Under a feeder's deck, each lane guide needs something that takes its two M3 screws and clamps it wherever it stands. The screws are 15 mm apart along the lane and slide in two cross slots, 3.4 mm wide. Counting down from the deck's underside, the screws' tips reach 3.15 mm, and the fixed frame's walls begin at 5.65. The guides above are 8.5 mm wide and may be pushed together until they touch. The operator loosens and tightens the screws by hand at every change of package, with the deck shaking at about 100 Hz in between. At four a feeder, 4,000 are needed a year.

One plate with two threads serves both screws and can't turn when they are tightened, which two loose nuts would do. It is laser-cut from S235, since steel threads outlast aluminium ones under repeated use, and zinc-plated.

The strip is 8 mm wide, half a millimetre less than the guide above, so it never keeps two guides apart. The length of 24 leaves 4.5 mm beyond each screw's axis and bridges both slots, with deck to press on before, between and behind them.

At 3.04 mm thick it holds six turns of M3 thread, and the screw ends about flush. That leaves 2.5 mm to the frame's walls. The holes are drilled and tapped, because a laser leaves small holes hard and uneven. The corners have a 1.5 mm radius.

CAD program (build123d, mm):

```python
"""Nut strip."""

from build123d import *

SHEET = 3.04
CROSS_SLOTS = (-66, -51)
STRIP_L, STRIP_W, STRIP_PITCH = 24, 8, CROSS_SLOTS[1] - CROSS_SLOTS[0]
length = STRIP_L
width = STRIP_W
thickness = SHEET
hole = 3
pitch = STRIP_PITCH
span = 0

with BuildPart() as plate:
    with BuildSketch():
        RectangleRounded(length, width, 1.5)
        with GridLocations(pitch, span, 2, 2 if span else 1):
            Circle(hole / 2, mode=Mode.SUBTRACT)
    extrude(amount=thickness)

result = plate.part
```
